Two hypoid pinion shafts lie side by side in the wrist, and their bearing pairs must be held in against thrust: up to 4 kN on shaft B and 3 kN on shaft A.

With shaft A at (0,0), shaft B is at (3,38), in mm. Each pair is 30 mm across and stands 0.15 mm out of the aluminium body. In front of each runs a 32 mm gear with a 17 mm hub; the gears' rear faces are 6 mm from the bearings. Two more pinions run in the same plane, 28 mm across at (28,0) and 22 mm across at (28,38). The pocket around all this spans −18.5 to 44.5 by −25 to 62, with outer corners of about 20 mm radius. You may tap the body 10 mm deep.

It runs in gear oil. Allow for 1,500 robots a year, one set each.

Between the two bearing bores only 38.1 − 30 = 8 mm of metal remain. Two separate rings would have no room for their screws there, so one plate holds both pairs.

It is milled from C45 and oiled. The gears leave 6 mm: the plate takes 5 and runs 1 mm clear. Two 24 mm bores cover each outer ring by 3 mm and clear the turning hubs by 3.5 mm.

Screw heads are 4 mm high and would foul the gears, so each of the four M4 screws stands in a gap between them, at (18.5,19), (−12.5,20), (13.5,56) and (9.5,−19). The nearest shaft is 20.8 mm away, against 16 for the gear and 3.5 for the head. Together they carry 7 kN, but not evenly: the one at (−12.5,20) stands alone on its side of the shafts and takes about 3.2 kN, the others about 1 to 1.7 kN each. An M4 screw of class 12.9 is tightened to about 6.5 kN, so it holds. On three sides the outline follows the pocket with 0.5 mm to spare.

The model, in build123d:

```python
"""Wrist retainer.

The brief's two axes are y and z here. Its shaft A is J6_SHAFT, at y -96.5 and z -12, and its shaft B is J5_SHAFT.
The plate bears on the bearings at x 682, and the gears run on its -x side.
"""

import math
from collections import namedtuple
from build123d import *

STOCK = 3
LEAD_IN = 0.4
J6_SHAFT = (-96.5, -12)
J5_SHAFT = (-93.5, 26)
WRIST_BEARING_X = 682
RETAINER_SCREWS = [(-78, 7), (-109, 8), (-83, 44), (-87, -31)]


def way(side):
    return Vector(*[(1 if side[0] == "+" else -1) * (axis == side[1]) for axis in "XYZ"])


def spot(side, level, at=(0, 0)):
    place = list(at[:2])
    place.insert("XYZ".index(side[1]), level)
    return Vector(*place)


def seat(side, level, at=(0, 0), turn=0):
    """A frame on a face, its z out of the face, its x along the first of the two other axes."""
    return Location(Plane(spot(side, level, at), spot(side, 0, (1, 0)), way(side))) * Rot(0, 0, turn)


def oblong(a0, a1, b0, b1, r=0):
    return [(a0, b0, r), (a1, b0, r), (a1, b1, r), (a0, b1, r)]


def rounded(corners):
    """For each corner (a, b, radius) of a polygon: start, middle and end of its arc, and the radius, negative where it turns right."""
    arcs = []
    for k, corner in enumerate(corners):
        here, r = Vector(*corner[:2]), corner[2] if len(corner) > 2 else 0
        back, on = ((Vector(*corners[(k + step) % len(corners)][:2]) - here).normalized() for step in (-1, 1))
        half = math.radians(back.get_angle(on)) / 2
        points = [here + back * (r / math.tan(half)), here + (back + on).normalized() * (r / math.sin(half) - r), here + on * (r / math.tan(half))] if r else [here] * 3
        arcs.append((*[(p.X, p.Y) for p in points], math.copysign(r, on.cross(back).Z)))
    return arcs


def sketch(side, level, corners):
    """A polygon with rounded corners on a side, facing outward."""
    arcs, edges = [[spot(side, level, p) for p in arc[:3]] for arc in rounded(corners)], []
    for (start, middle, end), (following, _, _) in zip(arcs, arcs[1:] + arcs[:1]):
        if (end - start).length > 1e-6:
            edges.append(Edge.make_three_point_arc(start, middle, end))
        if (following - end).length > 1e-6:
            edges.append(Edge.make_line(end, following))
    face = Face(Wire(edges))
    return face if face.normal_at().dot(way(side)) > 0 else sketch(side, level, corners[::-1])


def prism(axis, start, end, corners):
    return Solid.extrude(sketch("+" + axis, start, corners), way("+" + axis) * (end - start))


Flat = namedtuple("Flat", "what side level box cutter rise root", defaults=(63, STOCK, 0))  # box: a0, a1, b0, b1 that the cutter sweeps; rise: metal above the face; root: its corner radius
Bore = namedtuple("Bore", "what side level floor d spots fit cored", defaults=(False, 0))
Pocket = namedtuple("Pocket", "what side level floor corners")
Holes = namedtuple("Holes", "what side level depth d spots kind through fine", defaults=("drill", False, False))  # kind: drill, tap, ream, spotface
PITCH = {2.5: 0.45, 3: 0.5, 4: 0.7, 5: 0.8, 6: 1, 8: 1.25, 10: 1.5, 12: 1.75, 16: 2, 20: 1.5}  # ISO coarse; M20 x 1.5 for glands
FINE_PITCH = {8: 1, 10: 1, 12: 1, 16: 1.5}  # DIN 908 plugs, grease nipples, panel fittings and the sight glass
DRILL_POINT = 140


def pitch_of(holes):
    return (FINE_PITCH if holes.fine else PITCH)[holes.d]


def drilled(holes):
    """Diameter and full depth of the drill for these holes."""
    if holes.kind == "tap":
        return round(holes.d - pitch_of(holes) + 0.01, 1), holes.depth + (3.6 if holes.through else 2) * pitch_of(holes)
    if holes.kind == "ream":
        return round(holes.d - 0.2, 1), holes.depth + 1.5
    return holes.d, holes.depth + (0.5 if holes.kind == "drill" else 0)


def cutters(cut):
    axis, out = cut.side[1], 1 if cut.side[0] == "+" else -1
    if isinstance(cut, Flat):
        sweep = prism(axis, cut.level, cut.level + out * (cut.rise + 1), oblong(*cut.box, cut.cutter / 2))
        return [sweep.fillet(cut.root, sweep.faces().sort_by(Axis((0, 0, 0), way(cut.side)))[0].edges()) if cut.root else sweep]
    if isinstance(cut, Pocket):
        return [prism(axis, cut.floor, cut.level + out, cut.corners)]
    if isinstance(cut, Bore):
        depth, r, lead = abs(cut.level - cut.floor), cut.d / 2, LEAD_IN * cut.fit
        section = [(0, -depth), (r, -depth), *[(r, -lead), (r + lead, 0)] * cut.fit, (r + lead, 1), (0, 1)]
    elif cut.kind == "spotface":
        section = oblong(0, cut.d / 2, 0, cut.depth)
    else:
        d, depth = drilled(cut)
        full = cut.depth + 2 * pitch_of(cut) if cut.through else cut.depth
        section = [(0, -depth - d / 2 / math.tan(math.radians(DRILL_POINT / 2))), (d / 2, -depth), *[(d / 2, -full), (cut.d / 2, -full)] * (d < cut.d), (cut.d / 2, 1), (0, 1)]
    tool = Solid.revolve(sketch("+Y", 0, section), 360, Axis.Z)
    return [tool.moved(seat(cut.side, cut.level, at)) for at in cut.spots]


def machine(cuts, frame=Location()):
    """Cuts the listed features, one after another, from the part that is being built."""
    for cut in cuts:
        add([tool.moved(frame) for tool in cutters(cut)], mode=Mode.SUBTRACT, clean=False)


def milled(axis, start, end, outline, cuts):
    with BuildPart() as part:
        extrude(sketch("+" + axis, start, outline), end - start)
        machine(cuts)
    return part.part


WRIST_RETAINER = dict(axis="X", start=WRIST_BEARING_X - 5, end=WRIST_BEARING_X, outline=[(-114.5, -36.5, 20), (-66, -36.5, 10), (-66, 49.5, 10), (-114.5, 49.5, 21)], cuts=[  # takes the hypoid pinions' thrust
    Bore("wheel hubs", "+X", WRIST_BEARING_X, WRIST_BEARING_X - 5.5, 24, [J5_SHAFT, J6_SHAFT]),
    Holes("screws", "+X", WRIST_BEARING_X, 5, 4.5, RETAINER_SCREWS)])

result = milled(**WRIST_RETAINER)
```
